The machinery at each end of an overhead trolley sits in a pod. This part closes the pod's inner side, past which a grab rises. The datum is the middle of the seam with the outer cover; "in" means toward the grab.

- Outer cover: its rim leans 7.6°, toward the grab at the top, is 1,448 mm wide, reaches 718 mm up and 690 mm down, and has a 4.5 mm wall. From the rim its flanks draw in by 6.5°, about an axis that falls 3.5°. It must lap over this part by 25 mm, on a 6 mm sponge strip.
- Steel frame: upright, 185 mm in, with M6 threads at ±236 mm (194 up and 370 down) and ±573 mm (307 down).
- Two beams pass through, with outer faces at ±210 mm, undersides 568 mm up and tops 638 mm up.
- A lamp with two M6 screws and a lead sits 150 mm to one side, 180 mm up. Its screws, 50 mm above and below its middle, go into the steel frame.
- M5 screws hold four pegs, two latches and a type plate on this part's flanks. The outer cover hangs on two pegs on top and swings shut against two below, all at ±300 mm, 14 mm (top) and 27.7 mm (below) from this part's rim. Each side has a latch at about the datum's height, with screws 135 and 155 mm from the rim. The type plate's screws are on one side, 120 mm from the rim, about 75 and 215 mm down.
- The grab's hood passes 376 mm in, up to 235 mm above the datum.
- Warm air must get out. Damp barn, summer and winter. 300 a year.

A shell almost 1.5 m wide at 300 a year calls for vacuum forming; an injection tool of that size would not pay. I use ASA, which bears damp and daylight unpainted, 4.5 mm thick after forming. It is formed over its inside, so the face that meets the frame follows the mould.

Square to the rim, the flanks have 7° of draft for release at the sides, 11° below and only 3° on top, about the least for a mould that the sheet shrinks onto. The rim starts 10.5 mm inside the outer cover's outline, which squeezes the sponge by about a quarter. Around the beams the wall grows into a snout. Its mouth opens 476 mm wide, 28 mm clear of the beams on each side. Above the beams its edge clears by 5.6 mm. The wall falls toward the grab, and a snout 20 mm longer would clear by only 2 mm. That is too little: the cover can settle by 2 mm in its screw holes, and a frost of -15 °C shrinks the 450 mm above the frame's upper screws by 1.3 mm, 3.3 mm in all.

The inner face lies 191 mm in, well clear of the hood. A shallow recess holds twelve 16 mm air holes, 24 cm² in all. The frame's six M6 screws and the lamp's two all pass 10 mm holes: 2 mm of play lets the plastic grow or shrink over about 40 °C either way at the outermost screws. In 8 mm holes, 1 mm of play would allow about 20 °C, too little for winter, and 6.6 mm holes at the lamp would pin the cover to the frame. The farthest frame screw is 872 mm from the lamp: between fitting at 20 °C and a frost of -15 °C, the plastic shrinks there by 2.5 mm more than the steel (0.083 mm per metre and °C), and such holes would leave only 1.3 mm free. An M6 head hardly covers a 10 mm hole, so the frame's screws hold the cover by 18 mm washers; the lamp covers its own two.

The model, in CadQuery:

```python
"""Inner cover: the grey one in the comments; the outer cover is the red one.

The solid's origin is the middle of its own rim, 25 mm from the brief's datum, away from the grab. Its z runs in toward the grab, its y up along the leaning rim.
Places such as SEAM_X, SEAM_Z and COVER_SCREWS are measured on the whole machine, for the right pod: the brief's datum is x = 731, z = 3027 there, and x falls toward the grab.
"""

import math
import cadquery as cq

X, Y, Z = cq.Vector(1, 0, 0), cq.Vector(0, 1, 0), cq.Vector(0, 0, 1)
SIDES = (-1, 1)


def sin(angle):
    return math.sin(math.radians(angle))


def cos(angle):
    return math.cos(math.radians(angle))


def tan(angle):
    return math.tan(math.radians(angle))


def at(point, z, x=Y):
    """A place whose z axis points along z and whose x axis points along x."""
    return cq.Location(cq.Plane(cq.Vector(point), x, z))


CLEAR = {3: 3.4, 4: 4.5, 5: 5.5, 6: 6.6, 8: 9, 10: 11, 12: 13.5, 16: 17.5, 20: 21}


def mirrored(corners):
    """The right half of an outline, and its left half."""
    return [*corners, *[(-x, y) for x, y in corners[::-1]]]


COVER_WALL = 4.5  # ASA, after forming
SEAM_X, SEAM_Z, SEAM_LEAN = 731, 3027, 7.6  # where a pod's red and grey covers meet
POD_SIDE = (724, 130, 3300)  # the rim's side: half length, height of its widest point, radius
POD_TOP, POD_BOTTOM = (718, 2800), (690, 2500)  # distance from the seam's middle, radius
POD_CORNERS = (200, 110)  # radii below and above
OUTER_DROOP = 3.5
SEAM_GAP, SEAM_LAP = 10.5, 25  # the grey rim lies inside the red one, on a seal
INNER_FACE_X, INNER_DRAFT, INNER_RISE, INNER_EDGE = 540, 7, 4, 25
TRAY_DEPTH, TRAY_ROUND = 55, 20  # the ledge under the belly
BELLY_Z, BELLY_HALF, BELLY_CORNER, BELLY_SLOPE, BELLY_ROUND = 2576, 520, 41, 31, 160  # the sloping underside of the grey cover
SNOUT_DEPTH, SNOUT_HALF, SNOUT_Z, SNOUT_BLEND = 252, 236, 3475, 20  # the mouth that the beams pass
SNOUT_DRAFTS = (18, 38)  # at the sides, below
SNOUT_TRIM = 20  # the mouth is cut back so far, to clear the beams' tops
VENT_HALF, VENT_Z, VENT_DEPTH, VENT_DRAFT, VENT_ROUND, VENT_CORNER = 150, (2625, 2830), 16, 40, 20, 45  # recess with a row of air holes
VENT_HOLES, VENT_HOLE_D = [(y, 2757) for y in range(-110, 111, 20)], 16
COVER_SCREWS = [(s * y, z) for s in SIDES for y, z in ((236, 3221), (236, 2657), (573, 2720))]
COVER_HOLE = 10  # for the frame's and the lamp's M6 screws: room to grow and shrink; the frame's have 18 mm washers
LAMP_AT = (150, 3207)
LAMP_PITCH = 100
LATCH_SCREWS = (135, 155)
PEG_Y = 300
PEG_ALONG = {1: 14, -1: 27.7}  # from the grey rim: on top, below
TYPE_PLATE_AT = (120, -145)
TYPE_PLATE_PITCH = 140
OUTER_PLACE = at((SEAM_X, 0, SEAM_Z), cq.Vector(cos(SEAM_LEAN), 0, sin(SEAM_LEAN)))  # of the right pod
INNER_PLACE = OUTER_PLACE * cq.Location(cq.Vector(0, -SEAM_LAP * tan(OUTER_DROOP), SEAM_LAP), Y, 180)  # the gap is even all round
TO_INNER = INNER_PLACE ** -1


def pod_outline(inset):
    """The rim of a pod: four flat arcs and four corners."""
    rim = cq.Sketch().push([(0, POD_TOP[0] - POD_TOP[1])]).circle(POD_TOP[1] - inset)
    for x, y, radius in [(0, POD_BOTTOM[1] - POD_BOTTOM[0], POD_BOTTOM[1])] + [(s * (POD_SIDE[0] - POD_SIDE[2]), *POD_SIDE[1:]) for s in SIDES]:
        rim = rim.push([cq.Location(cq.Vector(x, y, 0), Z, 45)]).circle(radius - inset, mode="i")
    return (
        rim.reset()
        .vertices("<Y")
        .fillet(POD_CORNERS[0] - inset)
        .reset()
        .vertices(">Y")
        .fillet(POD_CORNERS[1] - inset)
        .reset()
    )


def pod_flanks(inset, draft, droop, depth, start=-30):
    """The drafted flanks of a cover, whose axis falls by droop."""
    rims = [pod_outline(inset + z * tan(draft)).moved(cq.Location(cq.Vector(0, -z * tan(droop), z))) for z in (start, depth)]
    return cq.Workplane().placeSketch(*rims).loft(ruled=True)


def convex_edges(body, above, below):
    """The sharp outside edges of a body that rise above one level and begin below another."""
    solid = body.solids().val()
    found = []
    for edge in solid.Edges():
        pair = edge.ancestors(solid, "Face").Faces()
        if len(pair) != 2:
            continue
        box = edge.BoundingBox()
        if box.zmax > above and box.zmin < below:
            middle = edge.positionAt(0.5)
            a, b = (face.normalAt(middle) for face in pair)
            if math.degrees(a.getAngle(b)) > 3 and not solid.isInside(middle + (a - b).normalized() * 0.2):
                found.append(edge)
    return found


def inner_body(inset):
    """The grey cover as a solid, inset from its outside."""
    face = TO_INNER * at((INNER_FACE_X + inset, 0, SEAM_Z), X * -1)
    slope = cq.Vector(cos(BELLY_SLOPE), 0, -sin(BELLY_SLOPE))
    knee = BELLY_HALF - inset * tan(BELLY_CORNER / 2)
    corners = mirrored([(knee + 400, -600), (knee + 400, inset + 400 * tan(BELLY_CORNER)), (knee, inset)])
    under = (
        cq.Sketch()
        .polygon([*corners, corners[0]])
        .vertices(cq.selectors.BoxSelector((-knee - 1, inset - 1, -1), (knee + 1, inset + 1, 1)))
        .fillet(BELLY_ROUND - inset)
        .reset()
    )
    tray = cq.Workplane(origin=(0, 0, SEAM_LAP + TRAY_DEPTH - inset)).box(4000, 4000, 1500, centered=(True, True, False))
    cutter = (
        cq.Workplane(cq.Plane(TO_INNER * at((INNER_FACE_X, 0, BELLY_Z), slope)))
        .workplane(offset=-400)
        .placeSketch(under)
        .extrude(900)
        .intersect(tray)
        .faces("<Z")
        .edges(cq.selectors.BoxSelector((-900, -900, 0), (900, 0, 100)))  # the belly's side of the ledge
        .fillet(TRAY_ROUND + inset)
    )

    mouth = SEAM_LAP + SNOUT_DEPTH
    sections = []
    for depth in (40, mouth + 40):
        aside, below = [(mouth - depth) * tan(a) - inset / cos(a) for a in SNOUT_DRAFTS]
        foot = (SNOUT_Z - SEAM_Z + SNOUT_DEPTH * sin(SEAM_LEAN)) / cos(SEAM_LEAN) - below
        section = cq.Sketch().push([(0, foot + 300)]).rect(2 * (SNOUT_HALF + aside), 600).reset()
        sections.append(section.moved(cq.Location(cq.Vector(0, 0, depth))))
    snout = (
        cq.Workplane()
        .placeSketch(*sections)
        .loft(ruled=True)
        .edges()
        .filter(lambda e: e.BoundingBox().zlen > 1)
        .fillet(INNER_EDGE - inset)
    )
    front = (
        cq.Workplane(cq.Plane(face))
        .workplane(offset=-600)
        .box(3 * POD_SIDE[0], 4 * POD_SIDE[0], 600, centered=(True, True, False))
        .union(snout)
    )
    feet = [e for f in front.faces().vals() for foot in f.innerWires() for e in foot.Edges()]
    front = front.newObject(feet).fillet(SNOUT_BLEND + inset)

    sections = []
    for depth in (-10, VENT_DEPTH + inset):
        grow = inset / cos(VENT_DRAFT) - depth * tan(VENT_DRAFT)
        section = (
            cq.Sketch()
            .rect(2 * (VENT_HALF + grow), VENT_Z[1] - VENT_Z[0] + 2 * grow)
            .vertices()
            .fillet(VENT_CORNER + grow)
            .reset()
        )
        sections.append(section.moved(cq.Location(cq.Vector(0, 0, depth))))
    vent = cq.Workplane().placeSketch(*sections).loft(ruled=True).faces(">Z").edges().fillet(VENT_ROUND + inset)

    body = (
        pod_flanks(SEAM_GAP + inset / cos(INNER_DRAFT), INNER_DRAFT, -INNER_RISE, 400, -60)
        .intersect(front)
        .cut(cutter)
    )
    body = body.newObject(convex_edges(body, 0, mouth)).fillet(INNER_EDGE - inset)
    body = body.cut(cq.Workplane(obj=vent.val().moved(TO_INNER * at((INNER_FACE_X, 0, sum(VENT_Z) / 2), X))))
    return body.newObject(convex_edges(body, 0, mouth)).fillet(VENT_ROUND - inset)


def wall_place(centre, radius, out, draft, droop, along):
    """A place on a cover's wall, over an arc of its rim: z points outward, x runs away from the rim."""
    run = (cq.Vector(0, -tan(droop), 1) - out * tan(draft)).normalized()
    normal = out.cross(Z).cross(run).normalized() * -1
    return at(cq.Vector(*centre) + out * radius + run * along, normal, run)


def peg_place(s, up):
    """On the grey cover's top or bottom wall."""
    reach, arc = POD_TOP if up > 0 else POD_BOTTOM
    radius = arc - SEAM_GAP
    out = cq.Vector(s * PEG_Y, up * math.sqrt(radius**2 - PEG_Y**2), 0).normalized()
    return wall_place((0, up * (reach - arc), 0), radius, out, INNER_DRAFT, -INNER_RISE, PEG_ALONG[up])


def inner_flank(s, along, up=0):
    """On the near or the far wall, up from latch height."""
    radius, rise = POD_SIDE[2] - SEAM_GAP, up - POD_SIDE[1]
    out = cq.Vector(s * math.sqrt(radius**2 - rise**2), rise, 0).normalized()
    return wall_place((s * (POD_SIDE[0] - POD_SIDE[2]), POD_SIDE[1], 0), radius, out, INNER_DRAFT, -INNER_RISE, along)


def face_place(y, z):
    """A place on the inner face; z points out of the cover."""
    return TO_INNER * at((INNER_FACE_X, y, z), X * -1)


def pins(places, d, reach=15):
    """Cutters for holes along the z axes of the places, to reach on either side."""
    return cq.Workplane().pushPoints(places).cylinder(2 * reach, d / 2)


LAMP_SCREWS = [(-LAMP_AT[0], LAMP_AT[1] + s * LAMP_PITCH / 2) for s in SIDES]
TYPE_PLATE_SCREWS = [inner_flank(1, TYPE_PLATE_AT[0], TYPE_PLATE_AT[1] + s * TYPE_PLATE_PITCH / 2) for s in SIDES]
PEG_PLACES = [peg_place(s, up) for up in SIDES for s in SIDES]

# a formed wall: the body less its room, trimmed to a box
cover = (
    inner_body(0)
    .cut(inner_body(COVER_WALL))
    .intersect(cq.Workplane().box(1800, 1800, SEAM_LAP + SNOUT_DEPTH, centered=(True, True, False)))
)
# the upper half only: the inner face's foot reaches past this cut
cover = cover.cut(
    cq.Workplane(origin=(0, 0, SEAM_LAP + SNOUT_DEPTH - SNOUT_TRIM)).box(1800, 900, 2 * SNOUT_TRIM, centered=(True, False, False))
)
cover = (
    cover.cut(pins([face_place(*p) for p in COVER_SCREWS], COVER_HOLE))
    .cut(pins([face_place(*p) for p in LAMP_SCREWS], COVER_HOLE))
    .cut(pins([face_place(-LAMP_AT[0], LAMP_AT[1])], 12))
    .cut(pins([face_place(*p) for p in VENT_HOLES], VENT_HOLE_D, 30))
    .cut(pins([inner_flank(s, along) for s in SIDES for along in LATCH_SCREWS] + TYPE_PLATE_SCREWS + PEG_PLACES, CLEAR[5]))
)

result = cover
```
